Upright on the latch side of a glazed wooden sash, 1108 mm high and 45 mm thick, hung outdoors. Positions run from the outer edge, the weather face and mid-height.

- Top and bottom rails end in tenons 14.8 mm thick, 45 mm high and 52 mm long, from 15.1 mm behind the weather face and flush with the sash's top and bottom. Behind the tenons, the rails stop square 67 mm from the outer edge.
- Pane: 4 mm thick, its edge 55 mm in, its back face 28 mm behind the weather face, with 2 mm of sealant behind it. The sight line is 70 mm in.
- Two grid bars end on the weather face at 166 mm above and below middle; their nails are 44 mm in.
- Latch plate on the room face: screws 23 mm in, 27 mm above and below middle.
- A seal presses on the room face near the outer edge.
- Wind loads the latch with 230 N. 600 sashes a year, one each.

Since the sash hangs from its other side, this stile is held mainly by its two corner joints, so they come first.

- **Slots:** 15 mm wide and 45 mm long, cut right through the 52 mm face. The tenons have 0.1 mm for glue on each side, and two faces of 45 x 52 mm to hold. The slots are open at the end, so a disc cutter makes them without corners to square.
- **Glass rebate:** 30 mm deep. It leaves a lip 15 mm thick and 18 mm wide, covering the pane by 15 mm.
- **Lip ends:** the lip's rounded edge is cut back 3 mm at the joints. The rails then close against a square edge, with no groove leading air past the seal.
- **Pilots:** 1.6 mm for the corner pins and grid nails, which also set the bars' places, and 2.5 mm for the latch screws.

Pine, crosscut from planed stock and routed.

The model, in CadQuery:

```python
"""Closing stile."""

import cadquery as cq

HEIGHT = 1200
HEAD_FACE = 35
SILL_FACE = 43
EASE = 3  # radius of the planed edges
GAP, SILL_GAP = 4, 10
SASH_T, SASH_FACE = 45, 52
LIP_W = 18  # the lip behind the pane
LIP_T = 15
TENON_W = 45
TENON_T = 15
PIN_IN = 30  # corner pins, from the stiles' ends
BAR_W = 28
BAR_LAP = 16
PILOT = (2.5, 28)
PIN_PILOT = 1.6
SEAT_PLAY = 0.2
PLATE_IN = 23
PLATE_SCREWS = 54
SASH_STOCK = SASH_FACE + LIP_W
SASH_H = HEIGHT - HEAD_FACE - GAP - SILL_GAP - SILL_FACE
GLASS_REBATE = SASH_T - LIP_T
CHEEK = GLASS_REBATE - TENON_T
LIP_NOTCH_L, BACK_CHEEK_L = SASH_STOCK + SEAT_PLAY, SASH_STOCK - EASE
LIGHT_H = SASH_H - 2 * SASH_FACE
BAR_PITCH = (LIGHT_H - 2 * LIP_W + BAR_W) / 3  # three equal fields
LAPS = (-BAR_PITCH / 2, BAR_PITCH / 2)


def both(spacing, middle=0):
    return [middle - spacing / 2, middle + spacing / 2]


PIN_HOLES = [(x, SASH_FACE / 2) for x in both(SASH_H - 2 * PIN_IN)]
CROSS_HOLES = [(x, SASH_FACE - BAR_LAP / 2) for x in LAPS]  # pilots that set the grid's place
FASTENER_HOLES = [(x, PLATE_IN) for x in both(PLATE_SCREWS)]
ALONG = (True, False, False)


def drill_back(holes, diameter, depth):
    return cq.Workplane("XZ", origin=(0, SASH_T, 0)).pushPoints(holes).circle(diameter / 2).extrude(depth)


def drill_front(holes, diameter, depth):
    return cq.Workplane("XZ").pushPoints(holes).circle(diameter / 2).extrude(-depth)


def member(length, depth, height, face, rebate):
    return (
        cq.Workplane("YZ")
        .polyline([(0, 0), (depth, 0), (depth, height), (rebate, height), (rebate, face), (0, face)])
        .close()
        .extrude(length / 2, both=True)
        .edges("|X")
        .edges("<Y or >Y")
        .fillet(EASE)
    )


def make_hinge_stile():
    slots = (
        cq.Workplane("XY")
        .pushPoints([(x, CHEEK) for x in both(SASH_H - TENON_W)])
        .box(TENON_W, TENON_T, SASH_FACE, centered=ALONG)
    )
    notches = (
        cq.Workplane("XY", origin=(0, 0, BACK_CHEEK_L))
        .pushPoints([(x, 0) for x in both(SASH_H - LIP_NOTCH_L)])
        .box(LIP_NOTCH_L, SASH_T, EASE, centered=ALONG)
    )
    return (
        member(SASH_H, SASH_T, SASH_STOCK, SASH_FACE, GLASS_REBATE)
        .cut(slots)  # bridle slots
        .cut(notches)  # squares the lip at the joints, so that no groove passes the strip
        .cut(drill_front(PIN_HOLES + CROSS_HOLES, PIN_PILOT, CHEEK))
    )


result = make_hinge_stile().cut(drill_back(FASTENER_HOLES, *PILOT))
```
